Two corners of the carrier swing out where no scanner sees, so each gets an upright self-adhesive safety edge. Please design what the edge is bonded to.

The edge is 16 mm wide and runs from 65 to 285 mm above the floor. Its 6 mm lead leaves through its back at 136 mm. The frame's outer face is 295 mm from the carrier's centre line, and the cover's outer face is at 303 mm. At the tail the frame's face ends at a shelf, 123 mm above the floor. From there up to 290 mm only the cover post stands, 25 × 5 mm and welded to the shelf; a lug on the closed lid stands 1 mm behind its top. The edge has to stand fully proud of the cover. Along the carrier there are 25 mm between a cover post and the moving deck's skirt, which must stay free.

A person caught by the tail presses on the edge with up to 350 N. The cover slides off for service while the edge stays put. Daily disinfectant. 120 a year.

An edge bonded to the thin cover would give way with it and come off with it, so this is a solid bar on the frame. It is 8 mm thick, exactly the distance from the frame at 295 mm to the cover's face at 303 mm. The bar ends flush and the edge stands out by its full thickness.

At the tail the bar stands free above the shelf, so it is welded to the cover post beside it. 350 N at the edge's upper end, 162 mm above the shelf, make 57 N m. Bar and post together have 853 + 260 = 1113 mm⁴, which gives 204 MPa in the bar against a yield of 210 MPa. But the lead's hole, 149 mm below the load, leaves only 13.5 mm of the bar's width. There 52 N m on 576 + 260 = 836 mm⁴ make 250 MPa, so a bar of 304 yields. It must be cut from duplex stainless 1.4462 instead, which yields at 450 MPa; bar and post then bend by 2.3 mm and spring back. The lid's lug is not counted, for the lid itself can shift by another 1 mm.

The bar is 20 × 224 mm, from 63 to 287 mm above the floor. That gives a 2 mm rim all round the edge, so the adhesive is supported to its border. Set against the cover post, it leaves 5 mm to the deck's skirt. A 6.5 mm hole at 136 mm passes the lead straight into the nose or tail.

It is laser-cut from stainless plate, as yet 304, drilled, welded to the frame and passivated with it. The corners have a 3 mm radius.

CAD program (CadQuery, mm):

```python
"""Strip backing. A bar on the frame, flush with the cover, that backs a safety edge over its whole length and passes its lead.

x runs along the carrier from the bar's middle, y up from the floor, z outward from the frame's face.
"""

import cadquery as cq

WIDTH = 606
HALF = WIDTH / 2
WALL_X = 295
STRIP_W = 16
STRIP_Z = (65, 285)
STRIP_LEAD_Z, STRIP_LEAD_D = 136, 6
BACKING_RIM = 2
BACKING_T = HALF - WALL_X
BACKING_W = STRIP_W + 2 * BACKING_RIM


low, high = STRIP_Z[0] - BACKING_RIM, STRIP_Z[1] + BACKING_RIM
backing = (
    cq.Workplane("XY", origin=(0, low, 0))
    .box(BACKING_W, high - low, BACKING_T, centered=(True, False, False))
    .edges("|Z")
    .fillet(3)
    .faces(">Z")
    .workplane(origin=(0, STRIP_LEAD_Z, 0))
    .hole(STRIP_LEAD_D + 0.5)
)

result = backing
```
